A folding arm of a multicopter needs a fixed inner length, between the body and the hinge. Distances run outward from its inner end.

- The body's socket holds it from 0 to 60 mm, and the hinge's socket from 118 to 139 mm, where it meets a web.
- Both sockets are eight-sided, 34.4 mm wide and 50.4 mm high, with corners cut by 9.1 mm.
- 4 mm dowels cross both sockets from side to side on the axis, at 6 and 128 mm.
- A 15 mm bundle of leads slides through, centred 12.5 mm above the axis.
- Two rotors lift with 150 N together, 505 mm from the inner end.
- It stands in salt spray. We need 160 a year.

Bending is greatest where the stub leaves the body's socket: 150 N × 445 mm = 67 N·m. The leads need the inside free, so this is a tube.

I saw it from a 6063 extrusion, 34 × 50 mm outside with a 1.5 mm wall, to 139 mm. Its second moment of area is about 64,000 mm⁴, which gives 67,000 × 25 / 64,000 = 26 MPa. The wall has plenty in hand.

The outside is 0.2 mm clear of the sockets on every side, which leaves a film of epoxy to carry the load. Two pairs of 4.1 mm holes take the dowels. They lie at mid-height, where bending stresses the wall least. After drilling, the stub is anodised against the salt.

The part in build123d (millimetres):

```python
"""Arm stub."""

import math
from functools import cache
from build123d import *

HINGE_X = 348
TUBE_W = 34
TUBE_H = 50
TUBE_BEVEL = 9
TUBE_R = 4
TUBE_WALL = 1.5
ROOT_X = 205
ROOT_L = 60
ROOT_RING = 12
ROOT_SCREW_X = (ROOT_RING / 2, ROOT_L - ROOT_RING / 2)
SLEEVE_WEB = 4
DOWEL_X = 15
DOWEL_HOLE = 4.1
UP = (Align.CENTER, Align.CENTER, Align.MIN)
Y = Vector(0, 1, 0)
SIDES = (-1, 1)


def facing(at, way):
    """A place whose z axis points along way."""
    return Plane(origin=at, z_dir=way).location


def plain(at, along, d, depth, **more):
    return {"at": tuple(at), "along": tuple(along), "d": d, "depth": depth, **more}


def drill(holes):
    """Cuts plain, reamed, tapped and countersunk holes into the piece that is being built."""
    for hole in holes:
        d = hole.get("ream", hole["d"])
        with Locations(facing(hole["at"], hole["along"])):
            Cylinder(d / 2, hole["depth"] - 0.3 * hole["d"], align=UP, mode=Mode.SUBTRACT)
            if "tap" in hole:
                Cylinder(hole["tap"] / 2, hole["tap_depth"], align=UP, mode=Mode.SUBTRACT)
            if "countersink" in hole:
                Cone(hole["countersink"] / 2, 0, hole["countersink"] / 2, align=UP, mode=Mode.SUBTRACT)


def octagon_points(grow):
    w, h, c = TUBE_W / 2 + grow, TUBE_H / 2 + grow, TUBE_BEVEL + grow * (2 - math.sqrt(2))
    return [(w, h - c), (w - c, h), (c - w, h), (-w, h - c), (-w, c - h), (c - w, -h), (w - c, -h), (w, c - h)]


def octagon(grow, radius=None):
    """The arm's section, grown all round."""
    with BuildSketch() as section:
        Polygon(*octagon_points(grow), align=None)
        fillet(section.vertices(), radius or TUBE_R + grow)
    return section.sketch


STUB_L = HINGE_X - SLEEVE_WEB - ROOT_X


def through_tube(places, d):
    return [plain((x, s * TUBE_W / 2, 0), -s * Y, d, 4) for x in places for s in SIDES]


STUB_HOLES = through_tube([ROOT_SCREW_X[0], HINGE_X - DOWEL_X - ROOT_X], DOWEL_HOLE)


@cache
def make_arm_stub():
    with BuildPart() as stub:
        extrude(Plane.YZ * (octagon(0) - octagon(-TUBE_WALL)), STUB_L)
        drill(STUB_HOLES)
    return stub.part


result = make_arm_stub()
```
